This moving table carries 150 kg, centred up to 100 mm off its middle, while a fixed sealing strip 162 wide passes through it. From the carriage's top, middle plane and mid-length: M6 threads at ±25 and ±68 along, ±63 across, and 6 mm pins at ±63, 6 high; load face 41.5 up, with M8 screws at ±45 and ±90 along, ±91 across, and 8 mm pins between; body covers 17 up, open ±73.5 across; strip 33 up over 16 mm rollers at ±80 along, axis 25 up, axle ends 3 thick from ±56 to ±66 across, each held by an M3 screw at ±62; roller brackets 12 wide, at ±91 across, their tangs 6 thick, from ±54 along, undersides 18 up, with M4 screws at ±61 and ±80 along; a sensor flag's M4 screws at ±25 along, 31.5 up, on either side; an M6 grease nipple at 12.5 along, 23.25 up, on the left (+y), with a 4 mm tube to the carriage. Yearly need: 400.

The strip splits the table into what lies above it and what lies below. Two pads carry the load beside the strip. A bridge 8 mm thick joins them under it, with 4.5 mm of air. Two webs, 16 mm thick, go down through the body's opening with 2.5 mm to spare on each side. That is one constant section, so I extrude it in 6063 and mill the feet and pads.

With the load 100 mm to one side, one pad takes about 1,540 N, 20 mm out from its web. The 10.5 mm flange there sees about 10 MPa.

The carriage screws sit deep in the webs, their heads below the strip's lowest level. The bridge steps down at both ends under the strip's ramps, and windows take the rollers, whose axles drop into open slots. A hatch in the bridge lets fingers reach the grease tube. Both sides have threads for the flag, but it is 70 mm wide and fits only on the right: on the left it would hit the grease nipple.

CAD program (CadQuery, mm):

```python
"""Table. A length of profile with two pads. The bridge between them passes under the strip, and its webs stand on the carriage.

x runs along, from mid-length, and y across, from the middle plane; z = 0 lies 95 below the carriage's top.
"""

from math import radians, tan
import cadquery as cq

HEIGHT = 112
EDGE_R = 0.5
NOTCH_R = 2.6
WEB_Y, WEB_T = 63, 16                          # the table's webs reach down between the side covers to the carriage
TABLE_Z, BRIDGE_Z, PAD_Z = 113, 123.5, 136.5
TABLE_W, PAD_L, PAD_Y = 203, 200, 82
PAD_HOLE_Y, PAD_HOLE_PITCH = 91, 45
BRIDGE_T, BRIDGE_X, BRIDGE_END_Z = 8, 86, 119  # the bridge steps down under the strip's ramps
WINDOW_X, WINDOW_Y, WINDOW_Z, TABLE_R = 68, 56, 111, 5.5  # for the lifting rollers
TABLE_SCREW_X, TABLE_SCREW_Z = (25, 68), 104   # the heads lie deep in the webs, below the strip at its lowest
BRACKET_W = 12
TANG_X, TANG_T, TANG_PLAY, TANG_R, TANG_SCREW_X = 54, 6, 0.15, 3.5, (61, 80)  # a bracket's tang lies in a pocket under the pad
LIFT_X = 80
LIFT = 16
ROLLER_D = 16
AXLE_D = 6
AXLE_FLATS = 3
AXLE_SEAT = 10
AXLE_SCREW = BRACKET_W / 2
LIFT_Z = HEIGHT + LIFT - ROLLER_D / 2
GREASE_X = 12.5
GREASE_Z = (TABLE_Z + BRIDGE_Z) / 2
TUBE_GROOVE_W, TUBE_GROOVE_H, TUBE_GROOVE_Y = 7, 8.5, 78
HATCH_L, HATCH_Y0, HATCH_Y1 = 40, 10, 50       # in the bridge, for the fingers that plug the tube in
BUFFER_Z = 80
BUFFER_D = 30
LEAD_IN = 0.5
DOWEL_D, DOWEL_L, DOWEL_SEAT, DOWEL_FLOAT = 6, 16, 10, 0.5
DOWEL_DEPTH = DOWEL_L - DOWEL_SEAT + 1
FLAG_SCREW_X = 25
FLAG_SCREW_Z = 126.5
PITCHES = {3: 0.5, 4: 0.7, 5: 0.8, 6: 1, 8: 1.25}
UP = (0, 0, 1)
DOWN = (0, 0, -1)
LEFT = (0, 1, 0)
BOTH = (-1, 1)


class Holes:
    """Like holes, entered from the side that `facing` points to. Threads are plain, at the major diameter."""

    def __init__(self, d, depth, facing, points, core, drilled, pointed=False, lead=0):
        self.d = d
        self.depth = depth
        self.facing = facing
        self.points = points
        self.core = core        # the drill
        self.drilled = drilled  # depth of its full diameter
        self.pointed = pointed
        self.lead = lead        # chamfer at the mouth


def plain(d, depth, facing, points):
    return Holes(d, depth, facing, points, d, depth)


def reamed(d, depth, facing, points):
    return Holes(d, depth, facing, points, round(d - 0.2, 1), depth + 1, True, LEAD_IN)


def tapped(d, depth, facing, points, flat=False, drilled=None, lead=0):
    pitch = PITCHES[d]
    return Holes(d, depth, facing, points, round(d - pitch + 0.01, 1), drilled or depth + 1.6 * pitch, not flat, lead)


def drill(part, patterns):
    """Cuts the patterns into the part."""
    for holes in patterns.values():
        r, core, lead = holes.d / 2, holes.core / 2, holes.lead
        profile = [(0, 0), (r + lead, 0), (r, -lead), (r, -holes.depth), (core, -holes.depth), (core, -holes.drilled), (0, -holes.drilled - holes.pointed * core / tan(radians(59)))]
        profile = [p for k, p in enumerate(profile) if p != profile[k - 1]]
        cutter = cq.Workplane("XZ").polyline(profile).close().revolve(360, (0, 0), (0, 1)).val()
        cutters = [cutter.moved(cq.Plane(point, normal=holes.facing).location) for point in holes.points]
        part = part.cut(cq.Compound.makeCompound(cutters))
    return part


def corner(y, z):
    """Picks the edges along x at (y, z) and (-y, z)."""
    return lambda e: abs(abs(e.Center().y) - y) < 0.01 and abs(e.Center().z - z) < 0.01


TABLE_SCREWS = [(s * x, t * WEB_Y) for t in BOTH for s in BOTH for x in TABLE_SCREW_X]
ANVIL_Z = BUFFER_Z + BUFFER_D / 2
LIFT_SEAT_Z = LIFT_Z - AXLE_FLATS / 2
AXLE_SLOT_W = AXLE_D + 0.2
RUN_OUT_X = PAD_L / 2 + 2 * TABLE_R + 2  # the pockets are open at the table's ends
TABLE_HOLES = {
    "load threads": tapped(8, 13, UP, [(k * PAD_HOLE_PITCH, s * PAD_HOLE_Y, PAD_Z) for s in BOTH for k in (-2, -1, 1, 2)], flat=True, lead=LEAD_IN),
    "load dowels": reamed(8, 12, UP, [(0, s * PAD_HOLE_Y, PAD_Z) for s in BOTH]),
    "screw heads": plain(11, BRIDGE_Z - TABLE_SCREW_Z, UP, [(x, y, BRIDGE_Z) for x, y in TABLE_SCREWS]),
    "screws to the carriage": plain(6.6, TABLE_SCREW_Z - ANVIL_Z, DOWN, [(x, y, ANVIL_Z) for x, y in TABLE_SCREWS]),
    "carriage dowel": reamed(DOWEL_D, DOWEL_DEPTH, DOWN, [(0, WEB_Y, ANVIL_Z)]),
    "bracket screws": tapped(4, 8, DOWN, [(s * x, t * PAD_HOLE_Y, TABLE_Z + TANG_T) for s in BOTH for t in BOTH for x in TANG_SCREW_X]),
    "lifting axle screws": tapped(3, 6, UP, [(s * LIFT_X, t * (WINDOW_Y + AXLE_SCREW), LIFT_SEAT_Z) for s in BOTH for t in BOTH]),
    **{f"flag screws, {name}": tapped(4, 10, (0, t, 0), [(s * FLAG_SCREW_X, t * TABLE_W / 2, FLAG_SCREW_Z) for s in BOTH]) for t, name in zip(BOTH, ("right", "left"))},
    "grease nipple": tapped(6, 10, LEFT, [(GREASE_X, TABLE_W / 2, GREASE_Z)], drilled=TABLE_W / 2 - TUBE_GROOVE_Y + TUBE_GROOVE_W / 2),  # on the side away from the flag
}

# the profile
web0, web1 = WEB_Y - WEB_T / 2, WEB_Y + WEB_T / 2
half = [
    (web0, BRIDGE_Z - BRIDGE_T), (web0, ANVIL_Z), (web1, ANVIL_Z), (web1, TABLE_Z), (TABLE_W / 2, TABLE_Z),
    (TABLE_W / 2, PAD_Z), (PAD_Y, PAD_Z), (PAD_Y, BRIDGE_Z)]
table = (
    cq.Workplane("YZ")
    .polyline(half + [(-y, z) for y, z in reversed(half)]).close()
    .extrude(PAD_L / 2, both=True)
)
table = table.edges("|X").filter(corner(web0, BRIDGE_Z - BRIDGE_T)).fillet(3)
table = table.edges("|X").filter(corner(web1, TABLE_Z)).fillet(1)
table = table.edges("|X").filter(corner(TABLE_W / 2, TABLE_Z)).fillet(EDGE_R)

bridge_ends = (
    cq.Workplane(origin=(0, 0, BRIDGE_END_Z))
    .rarray(BRIDGE_X + RUN_OUT_X, 1, 2, 1)
    .rect(RUN_OUT_X - BRIDGE_X, 2 * PAD_Y)
    .extrude(BRIDGE_Z - BRIDGE_END_Z)
    .edges("|Z").fillet(TABLE_R)
)
windows = (
    cq.Workplane(origin=(0, 0, WINDOW_Z))
    .rarray(WINDOW_X + RUN_OUT_X, 1, 2, 1)
    .rect(RUN_OUT_X - WINDOW_X, 2 * WINDOW_Y)
    .extrude(BRIDGE_Z - WINDOW_Z)
    .edges("|Z").fillet(TABLE_R)
)
slot_y0, slot_y1 = WINDOW_Y - AXLE_D, WINDOW_Y + AXLE_SEAT + NOTCH_R
axle_slots = (
    cq.Workplane(origin=(0, 0, LIFT_SEAT_Z))
    .rarray(2 * LIFT_X, slot_y0 + slot_y1, 2, 2)
    .rect(AXLE_SLOT_W, slot_y1 - slot_y0)
    .extrude(BRIDGE_Z - LIFT_SEAT_Z)
    .edges("|Z").fillet(NOTCH_R)
)
hatch = (
    cq.Workplane(origin=(GREASE_X, (HATCH_Y0 + HATCH_Y1) / 2, BRIDGE_Z - BRIDGE_T))
    .rect(HATCH_L, HATCH_Y1 - HATCH_Y0)
    .extrude(BRIDGE_T)
    .edges("|Z").fillet(TABLE_R)
)
groove_y0 = HATCH_Y1 - TUBE_GROOVE_W
tube_groove = (
    cq.Workplane(origin=(GREASE_X, (groove_y0 + TUBE_GROOVE_Y) / 2, BRIDGE_Z - TUBE_GROOVE_H))
    .slot2D(TUBE_GROOVE_Y - groove_y0, TUBE_GROOVE_W, 90)
    .extrude(TUBE_GROOVE_H)
)
tang_pockets = (
    cq.Workplane(origin=(0, 0, TABLE_Z))
    .rarray(TANG_X - TANG_R + RUN_OUT_X, 2 * PAD_HOLE_Y, 2, 2)
    .rect(RUN_OUT_X - TANG_X + TANG_R, BRACKET_W + 2 * TANG_PLAY)
    .extrude(TANG_T)
    .edges("|Z").fillet(TANG_R)
)
for pocket in (bridge_ends, windows, axle_slots, hatch, tube_groove, tang_pockets):
    table = table.cut(pocket)

# The second dowel of a pair only clocks the piece: it floats along y
slot_l = DOWEL_D + 2 * DOWEL_FLOAT
dowel_slot = (
    cq.Workplane(origin=(0, -WEB_Y, ANVIL_Z))
    .slot2D(slot_l, DOWEL_D, 90)
    .extrude(DOWEL_DEPTH)
)
dowel_lead = (
    cq.Workplane(origin=(0, -WEB_Y, ANVIL_Z))
    .slot2D(slot_l + 2 * LEAD_IN, DOWEL_D + 2 * LEAD_IN, 90)
    .workplane(offset=LEAD_IN)
    .slot2D(slot_l, DOWEL_D, 90)
    .loft(ruled=True)
)
table = table.cut(dowel_slot).cut(dowel_lead)

result = drill(table, TABLE_HOLES)
```
